Two trunking lengths meet in a clamped joint. On each side this part presses their earth plates against the pack and carries earth current from one to the other. Datum: joint middle, x along the run, y outward, z up.

- The earth plates' outer faces are at y = 38.5. They slide in from both ends, up to 12 to 16 from the middle.
- A clamp bar, 65 x 115, presses with 76 kN on two strips at x = ±27.5 to ±32.5.
- Insulating tubes of 16 mm pass at z = ±34.
- A 6 mm pin is pressed in at x = 38, z = 50. The part must fit either side of the joint.
- Housing end walls stand 98 to 102 from the middle. A length pushed in too far must be stopped before its bar tips, 86 beyond its wall, come within 10.7 of the middle.
- Covers leave z = ±68.5 and y up to 63.5.
- Earth fault: 10.5 kA for 1 s. Yearly need: 800.

The plate is 3 mm galvanised steel, laser cut and folded. It is left unpainted because its zinc is the contact face.

Its length does two jobs. At 195.8 mm over its flared ends it just fits between end walls 196 apart, so the length needs close control. A length pushed too far meets it with the wall at 97.9, when the bar tips are still 11.9 from the middle, outside the 10.7 limit.

The ends flare outward by 4 mm over 15 mm to guide the earth plates underneath. The long edges are folded out into 16 mm lips, which stiffen the plate along the run. They stand 129 apart inside, so the clamp bar fits between them.

The weakest section, through the two 16.4 mm tube holes, is about 373 mm². An earth fault gives 28 A/mm² there and warms it by about 35 K. Two pin holes, reamed to 5.98 for a press fit, lie above and below centre, so one part serves both sides.

The part in CadQuery (millimetres):

```python
"""Pressure plate, lying flat: z = 0 is the inner face, at y = 38.5 in the joint; z points outward and y runs along the joint's height."""

import math

import cadquery as cq

BOLT_Z = 34
INSULATOR_H = 135
PIN_SEAT = 5.98
PIN_X = 38
PIN_Z = 50
PRESSURE_L, PRESSURE_T, PRESSURE_LIP, FLARE_L, FLARE_H = 195, 3, 16, 15, 4
SLEEVE_SEAT = 16.4
BOTH = (1, -1)
BOLTS = [(0, s * BOLT_Z) for s in BOTH]
PINS = [(PIN_X, s * PIN_Z) for s in BOTH]  # the upper place is used, front and rear


def trough(length, width, depth, t, r):
    """U channel along X by its outside sizes: the back lies on z = 0 and the legs rise."""
    outside = (
        cq.Workplane("XY")
        .box(length, width, depth, centered=(True, True, False))
        .edges("|X and <Z")
        .fillet(r + t)
    )
    inside = (
        cq.Workplane("XY", origin=(0, 0, t))
        .box(length, width - 2 * t, depth - t, centered=(True, True, False))
        .edges("|X and <Z")
        .fillet(r)
    )
    return outside.cut(inside)


def flared(length, width, flare_l, flare_h, t, r):
    """Flat sheet on z = 0 with both ends bent up; the flare is measured on the middle line."""
    angle = math.atan2(flare_h, flare_l)
    dx, dz = t / 2 * math.sin(angle), t / 2 * math.cos(angle)
    x, z = length / 2, t / 2 + flare_h
    bend, shift = x - flare_l, t / 2 * math.tan(angle / 2)
    right = [(bend + shift, 0), (x + dx, z - dz), (x - dx, z + dz), (bend - shift, t)]
    left = [(-px, pz) for px, pz in reversed(right)]
    return (
        cq.Workplane("XZ")
        .polyline(right + left)
        .close()
        .extrude(width / 2, both=True)
        .edges("|Y")
        .filter(lambda e: abs(e.Center().z - t) < 0.01)
        .fillet(r)
        .edges("|Y and <Z")
        .fillet(r + t)
    )


drilled = True

part = trough(
    PRESSURE_L - 2 * (FLARE_L + PRESSURE_T), INSULATOR_H, PRESSURE_LIP, PRESSURE_T, PRESSURE_T
)
# flared ends lead the earth plates in
part = part.union(
    flared(
        PRESSURE_L, INSULATOR_H - 2 * (2 * PRESSURE_T + 1), FLARE_L, FLARE_H, PRESSURE_T, PRESSURE_T
    )
)
part = part.cut(
    cq.Workplane("XY").pushPoints(BOLTS).circle(SLEEVE_SEAT / 2).extrude(PRESSURE_T)
)
if drilled:
    part = part.cut(
        cq.Workplane("XY").pushPoints(PINS).circle(PIN_SEAT / 2).extrude(PRESSURE_T)
    )

result = part
```
